- Connects the four parallel coils of one motor phase to that phase's supply lead. Three are stacked in each motor, one a phase.
- Datum: motor axis, with the x axis through the middle of one of the phase's teeth.
- Coil ends: 1.6 mm tinned bundles running axially through (44.5, -3.2) mm and its three quarter turns.
- Every one of the twelve teeth also has a bundle at (44.5, +3.2), and the other eight have one at (44.5, -3.2), each seen from its own tooth. These belong to other circuits.
- Lead: one AWG16 wire, hooked on and soldered.
- Insulating films, 47.2 to 54.4 mm in radius and 0.5 mm thick, separate the rings. Allow at most 0.8 mm of height a ring: the three, the star ring under them and four films share a carrier 5.3 mm deep.
- Keep outside a 41 mm radius, where the rotor passes in assembly.
- 10.7 A continuous, 28 A for 3 s; surroundings up to 130 °C.
- 60,000 a year.

Three identical rings, turned 30° from one another, serve all three phases, so one stamping tool is enough. Copper carries the current and solders readily.

The band runs from 48.6 to 53 mm in radius and is 0.8 mm thick. Its section is 4.4 x 0.8 = 3.5 mm², so even the full 10.7 A is only 3 A/mm². The films stand out about 1.4 mm beyond both edges of the band, which lengthens the surface path between phases.

Four 4.4 mm tabs reach inward to the coil ends, each with a 1.8 mm hole for the 1.6 mm bundle. Side by side with a like tab at +3.2 mm, 2 mm of air remains. The lead's terminal sits at 15°, midway between teeth, where the iron has room. Its 1.8 mm hole lets the wire be put through and bent over, so it holds before soldering.

CAD program (CadQuery, mm):

```python
"""Phase ring."""

import math
import cadquery as cq

TEETH = 12
COIL_LEAD = (44.5, 3.2)
RING_IN = 48.6
RING_OUT = 53
RING_T = 0.8
RING_TAB_W = 4.4
RING_HOLE = 1.8
TERMINAL_R, TERMINAL_ANGLE, TERMINAL_W = 44, 15, 4.5


def turned(point, angle):
    c, s = math.cos(math.radians(angle)), math.sin(math.radians(angle))
    return (point[0] * c - point[1] * s, point[0] * s + point[1] * c)


def polar(radius, angle):
    return turned((radius, 0), angle)


def lobe(centre, length, width, angle):
    """A lobe with round ends, its length taken between their centres."""
    return (
        cq.Workplane("XY")
        .center(*centre)
        .slot2D(length + width, width, angle)
        .extrude(RING_T)
    )


def bus_ring(tabs, side, terminal):
    """A ring with a pierced tab for one end of each of its coils."""
    ring = cq.Workplane("XY").circle(RING_OUT).circle(RING_IN).extrude(RING_T)
    x, y = COIL_LEAD[0], side * COIL_LEAD[1]
    holes = []
    for i in range(tabs):
        angle = i * 360 / tabs
        ring = ring.union(lobe(turned((x + 3, y), angle), 6, RING_TAB_W, angle))
        holes.append(turned((x, y), angle))
    if terminal:
        outer = RING_IN + 1
        centre = polar((TERMINAL_R + outer) / 2, TERMINAL_ANGLE)
        ring = ring.union(lobe(centre, outer - TERMINAL_R, TERMINAL_W, TERMINAL_ANGLE))
        holes.append(polar(TERMINAL_R, TERMINAL_ANGLE))  # the lead is put through and bent over before it is soldered
    return ring.cut(
        cq.Workplane("XY").pushPoints(holes).circle(RING_HOLE / 2).extrude(RING_T)
    )


result = bus_ring(TEETH // 3, -1, True)
```
